- Plain bearing for one end of a small camera's tilt axis, on a drone.
- Datum: mouth of its seat, a reamed 5.0 mm hole, 11 mm deep, in a nylon post.
- Steel pin, 3 mm in diameter, fixed in the camera; it reaches 6.7 mm into the seat and has 0.3 mm chamfers.
- The camera's boss turns 1.3 mm in front of the mouth and must not rub on the post.
- Swing ±90°, up to 400° a second, now and then.
- Load: 45 N across the pin in a hard knock, under 1 N otherwise.
- Damp and dust; no lubrication in service. 150 a year.

Dry running on steel in the damp points to acetal, which slides well and takes up little water. At 150 a year it is turned from bar. Seat, shoulder and bore come from one chucking, so they run true to each other; the flange is faced in a second.

The outside is 5.06 mm, a press of 0.06 mm in the seat. The bore is 3.15 mm, because pressing in closes it a little and the pin must still turn freely.

The body is 8 mm long, so the pin ends inside it. With about 6.8 mm of contact, a 45 N knock gives 45 / (3 × 6.8) = 2.2 MPa, which is light for acetal.

An 8 mm flange, 0.7 mm thick, stops the bush at the mouth and leaves 0.6 mm to the camera's boss. If the head shifts sideways, the boss meets acetal and not the post. Small chamfers lead in the pin and the press fit.

The part in build123d (millimetres):

```python
"""Pivot bush."""

from build123d import *

BUSH_D = 5
BUSH_BORE = 3.15
BUSH_L = 8
BUSH_FLANGE = 8
BUSH_LIP = 0.7

bore, outside = BUSH_BORE / 2, BUSH_D / 2 + 0.03
with BuildPart() as bush:
    with BuildSketch(Plane.XZ):
        Polygon((bore, 0.3 - BUSH_LIP), (bore + 0.3, -BUSH_LIP), (BUSH_FLANGE / 2, -BUSH_LIP), (BUSH_FLANGE / 2, 0), (outside, 0), (outside, BUSH_L - 0.6), (outside - 0.3, BUSH_L), (bore, BUSH_L), align=None)
    revolve(axis=Axis.Z)

result = bush.part
```
